Three windows on the front of a tilting underwater camera must be held down on their O-rings by one removable part. The middle window is 20 mm across; the other two, in front of LEDs, are 12 mm across and lie 21 mm above and below it. All finish flush with the capsule's front, which is 42 mm wide and has lobes of 7.5 mm radius round the two small ones. M1.6 threads wait 5.5 mm to each side and 11.5 mm above and below the centre. The lens ends 3.5 mm behind that front and should see at least 50 degrees to every side. Up to 5 mm of height is free. Dirty water outside, 0.5 bar inside; 300 sets a year.

The part is a clamp with three holes, and its thickness trades stiffness against the lens's view. I choose 3 mm of 6061, milled from plate. It needs no seal of its own, as the rings lie under the glasses.

The middle hole is 15 mm, so it grips the 20 mm window by 2.5 mm all round. Its outer edge is opened to 17 mm: from the lens, 8.5 mm sideways over 6.5 mm forward is 52.6 degrees. The LEDs' holes are 7.5 mm and hold their windows by 2.25 mm.

The outline is a disc of 27 mm that tapers into the two lobes. That leaves at least 1.8 mm of metal beside every screw head and covers each small window to 1.5 mm beyond its edge. The four heads sink in by 1 mm. Inner pressure is no great load: 0.05 MPa on 540 mm² of glass is 27 N. The outer rim is bevelled by 0.6 mm.

The model, in FreeCAD:

```python
"""Faceplate. z = 0 lies on the capsule's front, at the middle window's centre; z points outward and y up, though EYE_Z and FACE_SCREWS call that height z."""

import math
import FreeCAD as App
import Part
from FreeCAD import Vector

CLEAR = {1.6: 1.8, 2: 2.4, 2.5: 2.9, 3: 3.4, 4: 4.5, 5: 5.5, 6: 6.6}
EDGE = 0.6  # bevel on the outer rim
EYE_Z, EYE_R, FACE_R, FACE_T = 21, 7.5, 13.5, 3
FACE_SCREWS = [(y, z) for y in (-5.5, 5.5) for z in (-11.5, 11.5)]


def hole(x, y, *rows, lead=0):
    """A hole of rows (diameter, depth) below the front face, with an optional bevel at its mouth."""
    tools = [Part.makeCylinder(d / 2, depth, Vector(x, y, FACE_T - depth)) for d, depth in rows]
    if lead:
        r = rows[0][0] / 2
        tools.append(Part.makeCone(r, r + lead, lead, Vector(x, y, FACE_T - lead)))
    return tools


# The straight flanks run from the ends of the eye arcs towards (11, 7) and stop at the middle circle
start = Vector(EYE_R, EYE_Z, 0)
way = (Vector(11, 7, 0) - start).normalize()
along = start.dot(way)
reach = -along - math.sqrt(along**2 - start.dot(start) + FACE_R**2)
corner = start + way * reach
x, y = corner.x, corner.y

outline = Part.Wire([
    Part.Arc(Vector(x, -y, 0), Vector(FACE_R, 0, 0), Vector(x, y, 0)).toShape(),
    Part.makeLine(Vector(x, y, 0), Vector(EYE_R, EYE_Z, 0)),
    Part.Arc(Vector(EYE_R, EYE_Z, 0), Vector(0, EYE_Z + EYE_R, 0), Vector(-EYE_R, EYE_Z, 0)).toShape(),
    Part.makeLine(Vector(-EYE_R, EYE_Z, 0), Vector(-x, y, 0)),
    Part.Arc(Vector(-x, y, 0), Vector(-FACE_R, 0, 0), Vector(-x, -y, 0)).toShape(),
    Part.makeLine(Vector(-x, -y, 0), Vector(-EYE_R, -EYE_Z, 0)),
    Part.Arc(Vector(-EYE_R, -EYE_Z, 0), Vector(0, -EYE_Z - EYE_R, 0), Vector(EYE_R, -EYE_Z, 0)).toShape(),
    Part.makeLine(Vector(EYE_R, -EYE_Z, 0), Vector(x, -y, 0)),
])
p = Part.Face(outline).extrude(Vector(0, 0, FACE_T))
top_edges = [e for e in p.Edges if e.CenterOfMass.z > FACE_T - 0.001]
p = p.makeChamfer(EDGE, top_edges)

tools = hole(0, 0, (15, FACE_T), lead=1)
for s in (-1, 1):
    tools += hole(0, s * EYE_Z, (7.5, FACE_T), lead=0.8)
for x, y in FACE_SCREWS:
    tools += hole(x, y, (3.6, 1), (CLEAR[1.6], FACE_T))
for tool in tools:
    p = p.cut(tool)

result = p.removeSplitter()
Part.show(result)
```
